In a drone's direct-drive motor, the shaft holds the spinning bell in two bearings. Magnets and propeller are both fixed to the bell, so no drive torque passes through the shaft.

Heights are from the underside of the lower bearing.
- Bearings 6901, 12 mm bore: 0 to 6 mm and 24 to 30 mm, with a spacer between them and a shim above, up to 32 mm.
- Bell: 12 mm bore from 32 to 39 mm, its mouth chamfered 0.7 mm.
- Propeller yoke: sits on the bell and must be centred by a 16 mm recess, 2.5 mm deep.
- The inner rings must be clamped against the bell from below.
- Loads: 157 N upward from the bell; a tilting moment of up to 10 N·m.
- 4,500 rpm, damp air; 900 a year.

The fits decide this part, so it is turned from stainless 420 with stock left on, hardened to 48 HRC and ground.

The journal is 12.006 mm, a light press in the bearings. In the bell it grows to 12.04 mm, a firm press. A 2 mm head above the bell does two jobs: the bell lifts against it, so thrust doesn't rely on the press fit, and at 15.95 mm across it centres the yoke. A 0.5 mm radius under the head lies in the bell's chamfer.

The lower end stops 0.3 mm inside the bearing's face. An M5 screw and washer therefore pull on the inner ring and clamp the whole stack against the bell. Its hole is 12 mm deep.

The tilting moment gives 10 N·m / 170 mm³ = 59 MPa in the solid 12 mm section under the bell, which is little for hardened steel.

CAD program (build123d, mm):

```python
"""Motor shaft. z = 0 is the axis of the drone's arm, 16 mm below the underside of the lower bearing."""

import math
from build123d import *

LEAD_IN = 0.4
POD_TOP = 18
PILOT_H = 2
SHAFT_SHORT = 0.3
BEARING_BORE = 12
BELL_Z = 48
BELL_TOP = 55
SHAFT_HEAD, SHAFT_HEAD_H, PRESS = 16, 2, 0.04
LOW_BEARING_Z = POD_TOP - PILOT_H
UP = (Align.CENTER, Align.CENTER, Align.MIN)
CUT = Mode.SUBTRACT


def outline(corners):
    """A face through corners (x, y) or (x, y, radius)."""
    points, ends, arcs = [Vector(*c[:2]) for c in corners], [], []
    for i, (corner, point) in enumerate(zip(corners, points)):
        back, ahead = ((points[j % len(points)] - point).normalized() for j in (i - 1, i + 1))
        r, half = corner[2] if len(corner) == 3 else 0, math.radians(back.get_angle(ahead)) / 2
        ends.append([point + side * (r / math.tan(half)) for side in (back, ahead)])
        if r:
            arcs.append((ends[-1][0], point + (back + ahead).normalized() * (r / math.sin(half) - r), ends[-1][1]))
    lines = [Edge.make_line(a[1], b[0]) for a, b in zip(ends, ends[1:] + ends[:1]) if (a[1] - b[0]).length > 1e-6]
    with BuildSketch() as sketch:
        add(Face(Wire(lines + [Edge.make_three_point_arc(*arc) for arc in arcs])))
    return sketch.sketch


def revolved(corners):
    """A solid of revolution about z through corners (r, z) or (r, z, radius)."""
    with BuildPart() as solid:
        with BuildSketch(Plane.XZ):
            add(outline(corners))
        revolve(axis=Axis.Z)
    return solid.part


SHAFT_Z = LOW_BEARING_Z + SHAFT_SHORT  # the retainer clamps inner rings, spacer and shim against the bell
SHAFT_TAP, SHAFT_SEATS = 12, (BEARING_BORE + 0.006, BEARING_BORE + PRESS, SHAFT_HEAD - 0.05)  # k5 in the bearings

c, top, (r, seat, head) = LEAD_IN, BELL_TOP + SHAFT_HEAD_H, (d / 2 for d in SHAFT_SEATS)
with BuildPart() as shaft:
    add(revolved([(0, SHAFT_Z), (r - c, SHAFT_Z), (r, SHAFT_Z + 1), (r, BELL_Z), (seat, BELL_Z + 0.5), (seat, BELL_TOP, 0.5),
                  (head, BELL_TOP), (head, top - c), (head - c, top), (0, top)]))
    with Locations((0, 0, SHAFT_Z)):
        Cylinder(5 / 2, SHAFT_TAP, align=UP, mode=CUT)

result = shaft.part
```
